A self-driving rail trolley runs on wheels made of a hub with a polyurethane tyre moulded round it. Design the hub. Distances run outward from its inner face.

- Shaft: 12 mm seat, ending 5.5 mm out. A 16 mm spacer bears on the inner face; an M6 end screw with a 17 mm washer clamps the hub against it with 5 kN.
- Tyre: 44 mm wide, 110 mm over the tread, at least 5 mm thick. It must not creep sideways.
- Drive: a floating coupling ring, 6.2 to 12.8 mm out, works on two 5 mm pins in the hub, 30 mm apart. Peak torque is 3.3 N m.
- Standing still inside the wheel: a 48 mm gearhead from 13 mm out and a 62 mm motor barrel from 34 mm out.
- Load: 200 N on the tread, in wet tunnels.
- Number: 240 a year.

The drive has to fit inside the wheel, so the hub is a cup: a web at the inner face and an open rim. I turn it from 6061 bar and ream the bore in the same chucking as the hollow, so that they run true to each other.

The web is 6 mm thick, 0.5 more than the shaft reaches, so the screw clamps the web and not the shaft's end. Torque enters by two pins pressed into the web: 3.3 N m over 30 mm is 110 N a pin, or 4 MPa on the hole on average. The ring pushes about 6 mm out from the web's middle, and that tilting load brings the hole's edge to 26 MPa, still far below the 275 MPa at which 6061-T6 yields. The shaft needs no key.

The rim is 98 mm outside, which leaves 6 mm for the tyre, and 91 mm inside, well clear of the barrel. A groove 6.3 mm wide and 1 mm deep locks the tyre sideways. It lies mostly over the web, where the rim is backed. Six 20 mm holes lighten the web and stay 6 mm clear of the pins. The hub is anodised against the wet.

CAD program (OpenSCAD, mm):

```openscad
// Wheel hub. Centred by the shaft, and clamped between spacer and washer. Its two pins take the drive.

$fn = 96;

WHEEL_BEARING = [12, 28, 8, 17.1]; // 6001: bore, outside, width, inner ring
LEAD_IN = 0.5;
PRESS = 0.02;
WHEEL_W = 44;
RIM_D = 98;
HOLLOW_D = 91;
WEB_T = 6;
TYRE_KEY = [96, 2.5, 8.8]; // floor diameter, low, high
WEB_HOLE_D = 20;
WEB_HOLE_R = 30;
WEB_HOLES = 6;
COUPLING_PCD = 30;
COUPLING_PIN = [5, 12]; // diameter, length
BORE_CHAMFER = 0.3;
eps = 0.01;

module on_circle(pcd, count, start = 0) {
    for (k = [0 : count - 1])
        rotate(start + 360 * k / count)
            translate([pcd / 2, 0, 0])
                children();
}

// A hole through the web
module bore(d) {
    translate([0, 0, -eps])
        cylinder(d = d, h = WEB_T + 2 * eps);
}

module half_section() {
    bore_r = WHEEL_BEARING[0] / 2;
    rim_r = RIM_D / 2;
    hollow_r = HOLLOW_D / 2;
    key_r = TYRE_KEY[0] / 2;

    polygon([
        [bore_r, BORE_CHAMFER],
        [bore_r + BORE_CHAMFER, 0],
        [rim_r, 0],
        [rim_r, TYRE_KEY[1]],
        [key_r, TYRE_KEY[1]],
        [key_r, TYRE_KEY[2]],
        [rim_r, TYRE_KEY[2]],
        [rim_r, WHEEL_W],
        [hollow_r + LEAD_IN, WHEEL_W],
        [hollow_r, WHEEL_W - LEAD_IN],
        [hollow_r, WEB_T],
        [bore_r, WEB_T]
    ]);
}

module hub() {
    difference() {
        rotate_extrude($fn = 192) half_section();
        on_circle(2 * WEB_HOLE_R, WEB_HOLES) bore(WEB_HOLE_D);
        on_circle(COUPLING_PCD, 2, 90) bore(COUPLING_PIN[0] - PRESS);
    }
}

hub();
```
